Inside the flat roof box of an air-shower booth, the centre hatch and a side lid meet 375 mm from the booth's middle, and both need support along that joint, some 45 N in all. The support stands on the roof pan's floor, 1.2 above the pan's underside, with the lids' undersides at 113.8, and it must drop in from above between the pan's lips, which are 956 apart; on that floor, room sideways runs from 370 to 440. M4 lid screws come down 362 and 388 from the booth's middle, 160 either side of the centre line, and cables of up to 18 mm pass across it in 30 mm grommets, 57.5 up and 260 either side of that line; 600 a year.

Two thin lids that meet in mid-air would sag and gape, so they need a beam under the joint that cables can cross. I make it as a channel with unequal flanges, laser-cut from 1.2 mm stainless 304 and folded twice.

The upper flange is 50 mm wide. The hatch laps it by 25 mm and the side lid by 24, with a 1 mm joint between them, and each has its own row of screws 12 mm from a flange edge. The four 5.4 mm holes take pressed-in M4 nuts, since nobody can hold a nut inside a closed roof.

The lower flange needs only 20 mm, enough for spot welds to the pan. The web between them makes the rib 112.6 mm high, exactly the space under the lids. It has two 30 mm holes at mid-height, one toward each end, so that two cable runs can stay apart.

At 952 mm long, the rib passes between the pan's lips with 2 mm to spare at each end.

The part in CadQuery (millimetres):

```python
"""Roof rib."""

import cadquery as cq

WIDTH = 1400
SHEET = 1.2
FLANGE = 20
ROOF_H = 115
CABINET_W = 300
WALL_X = WIDTH / 2 - CABINET_W
CLINCH_HOLE = {4: 5.4, 5: 6.4, 6: 8.7}
CABLE_WAY_Y = 260
GROMMET_D = 30
RIB_TOP, RIB_L = 50, 952
LID_SCREW_INSET = 12
LID_SCREW_Y = 160

HATCH_SCREW_X = WALL_X - RIB_TOP + LID_SCREW_INSET
RIB_SCREWS = [(x, y) for x in (HATCH_SCREW_X, WALL_X - LID_SCREW_INSET) for y in (-LID_SCREW_Y, LID_SCREW_Y)]
RIB_WAYS = [(-CABLE_WAY_Y, 0), (CABLE_WAY_Y, 0)]

bottom, top = SHEET, ROOF_H - SHEET
bend = 2 * SHEET

rib = (
    cq.Workplane("XZ")
    .moveTo(WALL_X - FLANGE, bottom)
    .lineTo(WALL_X - bend, bottom)
    .tangentArcPoint((WALL_X, bottom + bend), relative=False)
    .lineTo(WALL_X, top - bend)
    .tangentArcPoint((WALL_X - bend, top), relative=False)
    .lineTo(WALL_X - RIB_TOP, top)
    .lineTo(WALL_X - RIB_TOP, top - SHEET)
    .lineTo(WALL_X - bend, top - SHEET)
    .tangentArcPoint((WALL_X - SHEET, top - bend), relative=False)
    .lineTo(WALL_X - SHEET, bottom + bend)
    .tangentArcPoint((WALL_X - bend, bottom + SHEET), relative=False)
    .lineTo(WALL_X - FLANGE, bottom + SHEET)
    .close()
    .extrude(RIB_L / 2, both=True)
)

screw_holes = (
    cq.Workplane("XY", origin=(0, 0, ROOF_H))
    .pushPoints(RIB_SCREWS)
    .circle(CLINCH_HOLE[4] / 2)
    .extrude(5, both=True)
)
cable_ways = (
    cq.Workplane("YZ", origin=(WALL_X, 0, ROOF_H / 2))
    .pushPoints(RIB_WAYS)
    .circle(GROMMET_D / 2)
    .extrude(5, both=True)
)

result = rib.cut(screw_holes).cut(cable_ways)
```
